Three slot sensors beside a linear module have to see where its carriage is. This part rides on the carriage and interrupts them. Use x from the carriage's centre along the travel, y across, z up from the mounting face.

The carriage has an upright face at y = −25.5 with M3 threads at x = ±3.5, z = 59.7. The seat is 15 mm wide, starts at z = 53 and has a roof at z = 63. The module's body, between carriage and sensors, reaches y = −32.5 and z = 52; don't touch it.

The sensors' slots are 5 mm wide, centred at y = −41.5, and open from z = 26.8 to 35.8. When the carriage rests on an end buffer, its centre has passed that end's beam by 2 mm, and the beam must still be blocked. At the start of the stroke two beams, 7.5 mm ahead and 14.5 mm behind, must be clear.

It moves at 800 mm/s. 1,000 a year.

The flag has to go out over the body and down into the slot, so it is a strip with two bends. 1 mm DC01 steel is stiff enough and leaves 2 mm to each wall of the slot. It is laser-cut, bent and zinc plated.

The fixing leg is bent up and lies against the carriage with two 3.4 mm holes. At 14.5 mm it fits the 15 mm seat with 0.25 mm to each side. With the 0.2 mm of play around each screw, the flag can still tilt by about 2°. The level part runs at z = 52.8, 0.8 mm above the body.

Beyond y = −37 the strip narrows to an 8 mm tongue, which turns down at y = −41.5. The tilt sets this width: 2° moves the tongue about 1 mm at the beam, 28 mm below the screws. A 5 mm tongue reaches 2.5 mm from its middle, so it covers the beam by only 0.5 mm at the buffer, and the tilt can uncover it by 0.5 mm. Half of 8 mm is 4 mm, which covers the beam by 2 mm if the flag is square and by about 1 mm if it is tilted. A square flag trips the limit 6 mm before the buffer. At the start of the stroke the nearer beam, 7.5 mm ahead, is 3.5 mm clear of the tongue, or about 2.5 mm with the tilt. The tongue ends at z = 28.5, deep in the slot but 1.7 mm above its floor.

CAD program (CadQuery, mm):

```python
"""Flag."""

import cadquery as cq

WIDTH = 65
CLEAR = {3: 3.4, 4: 4.5}
EAR_Y = 25.5
FLAG_W, FLAG_T, FLAG_WIDE_Y, TONGUE_W, FLAG_R, TONGUE_R = 14.5, 1, 37, 8, 2, 1  # the tongue covers the beam at the buffer even if the flag is tilted
FLAG_Z, FLAG_TOP, TONGUE_Z, FLAG_XS, FLAG_SCREW_Z = 52.8, 62.8, 28.5, (-3.5, 3.5), 59.7
FLAG_LEG_Y = -EAR_Y - FLAG_T  # the fixing leg's outer face
RAIL_W = 18
RAIL_Y = -(WIDTH + RAIL_W) / 2


leg, tongue = FLAG_LEG_Y, RAIL_Y + FLAG_T / 2
flag = (
    cq.Workplane("YZ")
    .polyline([(leg + FLAG_T, FLAG_TOP), (leg, FLAG_TOP), (leg, FLAG_Z + FLAG_T), (tongue - FLAG_T, FLAG_Z + FLAG_T), (tongue - FLAG_T, TONGUE_Z),
               (tongue, TONGUE_Z), (tongue, FLAG_Z), (leg + FLAG_T, FLAG_Z)])
    .close()
    .extrude(FLAG_W / 2, both=True)
)
for (y, z), r in (((leg, FLAG_Z + FLAG_T), FLAG_R), ((leg + FLAG_T, FLAG_Z), FLAG_R + FLAG_T), ((tongue, FLAG_Z), TONGUE_R), ((tongue - FLAG_T, FLAG_Z + FLAG_T), TONGUE_R + FLAG_T)):
    flag = flag.edges("|X").edges(cq.selectors.NearestToPointSelector((0, y, z))).fillet(r)

beside_tongue = (
    cq.Workplane("XY", origin=(0, -FLAG_WIDE_Y - RAIL_W, TONGUE_Z))
    .pushPoints([(-TONGUE_W / 2 - FLAG_W / 2, 0), (TONGUE_W / 2 + FLAG_W / 2, 0)])
    .box(FLAG_W, RAIL_W, FLAG_TOP, centered=(True, False, False))
)
screw_holes = (
    cq.Workplane("XZ", origin=(0, leg + FLAG_T, FLAG_SCREW_Z))
    .pushPoints([(x, 0) for x in FLAG_XS])
    .circle(CLEAR[3] / 2)
    .extrude(FLAG_T)
)

result = flag.cut(beside_tongue).cut(screw_holes)
```
